A machine's 35 mm shaft with a 10 mm key slides into this part from either side and is driven by it at 39.5 rpm with 250 Nm. Measured both ways from its middle, two 50 x 80 x 16 mm ball bearings sit at 48 to 64 mm and two 50 mm lip seals at 68 to 76 mm, all pushed on from the ends. On one side a ring gear of 55 mm bore fills 13.5 to 45 mm, with a 3 mm supporting ring between it and the bearing, and drives through a 16 x 10 x 40 mm key; a pinion beside the middle comes within 35 mm of the axis. Chain pull reaches 5.7 kN at either end, a DIN 472 ring for a 35 mm bore retains the machine's shaft, and the yearly number is 4,000.

Everything slides on from the ends, so the diameters rise toward the gear: 49.9 mm at the seals, 50.01 at the bearings, 55.03 at the gear seat and 61 at the collar that stops it. The bearings pass over the seal tracks without marking them.

The bore is 35.03 mm because the shrunk gear closes it by about 0.01 mm. Its keyway runs right through, so a machine can enter from either side. The gear's key slot is 6 mm deep and lies opposite: there 4 mm of wall remains, while on the same side only 0.7 mm would separate the two.

C45 turned from thick tube is enough. The end pull bends the section at the bearing with 5.7 kN x 21 mm / 9,300 mm³ = 13 MPa. Long 30° lead-ins protect the seal lips. The retaining ring sits at the end opposite the one where the machine's shaft enters. A groove at the gear end only would leave a shaft that enters from there with no ring to retain it, so each end has one, of 37 mm diameter and 1.6 mm width, 66 to 67.6 mm from the middle.

The model, in OpenSCAD:

```openscad
// Hollow shaft.

$fn = 192;
eps = 0.01;

K6 = 0.01;
SHRINK = 0.03;
LEAD_ANGLE = 30;  // lead-ins for seals and bearings, DIN 3760
SHAFT_LEAD = 3.2;
OUT_BEARING = [50, 80, 16];
OUT_SEAL = [50, 80, 8];
OUT_SPACER = [50.1, 62, 3];
SHAFT_END = 77;
BORE_D = 35.03;  // keyed hub 35, DIN 6885; top of G7, as the ring gear closes it by 0.01
BORE_KEY = [10, 3.3];
BORE_GROOVE = [37, 66, 67.6];  // DIN 472 35, at both ends, for the disc that retains the machine's shaft
SEAT_Y = 64;
BEARING_Y = SEAT_Y - OUT_BEARING[2];
TRACK_Y = SEAT_Y + 1;
RING_BORE = 55;
RING_HUB_Y = [13.5, BEARING_Y - OUT_SPACER[2]];
RING_KEY = [16, 10, 40];
RING_KEY_Y = 23.5;
RING_KEY_DEEP = 6;
JOURNAL = OUT_BEARING[0] + K6;
TRACK = OUT_SEAL[0] - 0.1;  // the bearings pass clear over the h11 seal tracks
RING_SEAT_END = RING_HUB_Y[1] - 0.5;
HOLLOW_STEPS = [
    [TRACK, -SHAFT_END, -TRACK_Y],
    [JOURNAL, -TRACK_Y, -BEARING_Y],
    [55, -BEARING_Y, 9],
    [61, 9, RING_HUB_Y[0]],
    [RING_BORE + SHRINK, RING_HUB_Y[0], RING_SEAT_END],
    [JOURNAL, RING_SEAT_END, TRACK_Y],
    [TRACK, TRACK_Y, SHAFT_END]
];
HOLLOW_GROOVES = [  // grinding reliefs
    [49.5, -BEARING_Y - 2, -BEARING_Y],
    [54.5, RING_HUB_Y[0], RING_HUB_Y[0] + 1.2]
];

// [radial, axial] size of the chamfer on step i towards its neighbour k; a lead-in where the shaft ends
function edge_cut(steps, i, k, edge) =
    k < 0 || k >= len(steps)
        ? [SHAFT_LEAD * tan(LEAD_ANGLE), SHAFT_LEAD]
        : min(edge, max((steps[i][0] - steps[k][0]) / 2, 0)) * [1, 1];

function distinct(points) =
    [for (i = [0 : len(points) - 1]) if (i == 0 || norm(points[i] - points[max(i - 1, 0)]) > 1e-6) points[i]];

// [r, z] along steps of [diameter, from, to], with a chamfer on each edge that stands out, and lead-ins at the ends
function contour(steps, edge = 0.5) = distinct([
    for (i = [0 : len(steps) - 1])
        let (r = steps[i][0] / 2, z0 = steps[i][1], z1 = steps[i][2],
             a = edge_cut(steps, i, i - 1, edge),
             b = edge_cut(steps, i, i + 1, edge))
        each [[r - a[0], z0], [r, z0 + a[1]], [r, z1 - b[1]], [r - b[0], z1]]
]);

module stepped_shaft(steps, grooves) {
    rotate_extrude()
        difference() {
            polygon(concat([[0, steps[0][1]]], contour(steps), [[0, steps[len(steps) - 1][2]]]));
            for (g = grooves)
                translate([g[0] / 2, g[1]])
                    square([2, g[2] - g[1]]);
        }
}

// Through bore with a chamfer at both ends.
module bore(d, end, edge = 0.5) {
    cylinder(d = d, h = 2 * (end + eps), center = true);
    for (side = [0, 1])
        mirror([0, 0, side])
            translate([0, 0, end - edge])
                cylinder(r1 = d / 2, r2 = d / 2 + edge + eps, h = edge + eps);
}

// A hub's keyway, on the +X side.
module keyway(bore, size, z0, z1) {
    translate([0, -size[0] / 2, z0 - eps])
        cube([bore / 2 + size[1], size[0], z1 - z0 + 2 * eps]);
}

// DIN 6885 A, along Z, its floor on x = 0.
module make_key(width, height, length) {
    rotate([90, 0, 90])
        linear_extrude(height)
            hull()
                for (side = [-1, 1])
                    translate([0, side * (length - width) / 2])
                        circle(d = width);
}

difference() {
    stepped_shaft(HOLLOW_STEPS, HOLLOW_GROOVES);
    bore(BORE_D, SHAFT_END);
    for (side = [0, 1])
        mirror([0, 0, side])
            translate([0, 0, BORE_GROOVE[1]])
                cylinder(d = BORE_GROOVE[0], h = BORE_GROOVE[2] - BORE_GROOVE[1]);
    keyway(BORE_D, BORE_KEY, -SHAFT_END, SHAFT_END);
    translate([RING_KEY_DEEP - RING_BORE / 2, 0, RING_KEY_Y])
        rotate([0, 0, 180])
            make_key(RING_KEY[0], RING_KEY[1], RING_KEY[2]);
}
```
